- Houses a drone's 0.5 kg battery. It slides into a bay from behind, and a gloved hand must free it without tools.
- Datum: the bay's rear face, its centre line and the top of its rails.
- Bay mouth: 76.5 mm wide, 96.5 mm high from the rails. A bulkhead stands 41.25 mm inside.
- The bay's rear wall is 1.6 mm thick. Beside the mouth it is open to 41.85 mm from the centre, 13 mm high, centred 87 mm above the rails. Inside, there is room to 43.4 mm.
- Contents: four cells 72 x 78 x 9.3 mm, stacked in depth, which may swell 12%; a 4 mm soft pad; a protection board 62 x 22 x 2.8 mm under the roof.
- A lid 1.2 mm thick closes the front. It holds an XT90 plug, which enters a socket on the bulkhead as the pack slides in, and must be pulled out of it with the pack.
- It must hold with the aircraft tail down, 5 N.
- Nothing limits it behind the bay.
- Dust and splashes; 60 a year.

Sintered PA12 gives a thin box and two springy latches in one piece, without a mould.

- Outside it is 76 x 96 mm, which leaves 0.25 mm a side in the mouth and 0.5 mm above. Walls of 1.2 mm leave 73.6 x 93.6 mm inside.
- It stands 4 mm out of the bay. That gives the cells 42.6 mm of depth: 37.2 mm for the cells and 5.4 mm for pad and swelling, of which 12% takes 4.5 mm.
- Each latch is a tab 2.4 mm thick and 12 mm high, rooted 20 mm inside the bay. Its barb overlaps the rear wall by 1.15 mm, with 0.5 mm of play. About 7 N frees it, an estimate to be tested.
- The tabs run 12 mm past the bay and end in a 1.6 mm lip for the fingers. By these lips they also pull the plug out of its socket. That pull is not in the 7 N, and is still to be measured with gloves on.
- A recess leaves each tab 2.8 mm to give. Its floor, above the cells, is 3 mm thick.

CAD program (OpenSCAD, mm):

```openscad
// Pack case. The bay's rear face lies at y = 33 and the top of its rails at z = 26; +y points out of the bay.

$fn = 96;

WALL = 1.6;  // the bay's rear wall
BAY_D = 66;
REAR_Y = BAY_D / 2;
PACK_W = 76;
PACK_Y0 = -8;
PACK_Z0 = 26;
PACK_Z1 = 122;
PACK_WALL = 1.2;
SWELL_PAD = 4;
PACK_Y1 = REAR_Y + SWELL_PAD;

// about 7 N on each tab free the latches; the plug's grip comes on top
LATCH_X = 39.2;
LATCH_T = 2.4;
LATCH_Z = 113;
LATCH_H = 12;
LATCH_GAP = 2.8;
LATCH_BACKING = 3;
LATCH_GRIP = 12;
LATCH_LIP = 1.6;
LATCH_ROOT = REAR_Y - 20;
LATCH_BARB = 1.4;
LATCH_PLAY = 0.5;

middle = (PACK_Z0 + PACK_Z1) / 2;
height = PACK_Z1 - PACK_Z0;
outer = LATCH_X + LATCH_T;
catch = REAR_Y - WALL - LATCH_PLAY;
recess = LATCH_X - LATCH_GAP;
tip = REAR_Y + LATCH_GRIP;
low = LATCH_Z - LATCH_H / 2;
high = LATCH_Z + LATCH_H / 2;
eps = 0.01;

// A rounded block along y, centred on the case; its far end can be chamfered.
module pad(width, length, start, end, r, bevel = 0) {
    translate([0, start, middle])
        rotate([-90, 0, 0])
            hull()
                for (x = [-1, 1], y = [-1, 1])
                    translate([x * (width / 2 - r), y * (length / 2 - r), 0]) {
                        cylinder(h = end - start - bevel, r = r);
                        cylinder(h = end - start, r = r - bevel);
                    }
}

module block(xs, ys, zs) {
    translate([xs[0], ys[0], zs[0]])
        cube([xs[1] - xs[0], ys[1] - ys[0], zs[1] - zs[0]]);
}

module both_sides() {
    children();
    mirror([1, 0, 0]) children();
}

module shell() {
    difference() {
        pad(PACK_W, height, PACK_Y0 + PACK_WALL, PACK_Y1, r = 2.2, bevel = 0.5);
        pad(PACK_W - 2 * PACK_WALL, height - 2 * PACK_WALL, PACK_Y0, PACK_Y1 - PACK_WALL, r = 1);
    }
}

module latch() {
    translate([0, 0, low])
        linear_extrude(LATCH_H)
            polygon([
                [recess, LATCH_ROOT - 7],
                [outer, LATCH_ROOT - 2],
                [outer, catch - 5],
                [outer + LATCH_BARB, catch - 0.8],
                [outer + LATCH_BARB, catch],
                [outer, catch],
                [outer, tip - 2.5],
                [outer + LATCH_LIP, tip - 1.8],
                [outer + LATCH_LIP, tip],
                [LATCH_X, tip],
                [LATCH_X, LATCH_ROOT],
                [recess, LATCH_ROOT]
            ]);
}

// Hard case of the battery, with a squeeze latch on each side whose lip the fingers pull on.
module pack_case() {
    difference() {
        union() {
            shell();
            both_sides()
                block([recess - LATCH_BACKING, PACK_W / 2 - 0.8],
                      [LATCH_ROOT - 12, PACK_Y1 - 0.6],
                      [low - 1.5, PACK_Z1 - 0.8]);  // backs the latch's root
        }
        both_sides()
            block([recess, PACK_W / 2 + eps],
                  [LATCH_ROOT, PACK_Y1 + eps],
                  [low - 0.3, high + 0.3]);
    }
    both_sides() latch();
}

pack_case();
```
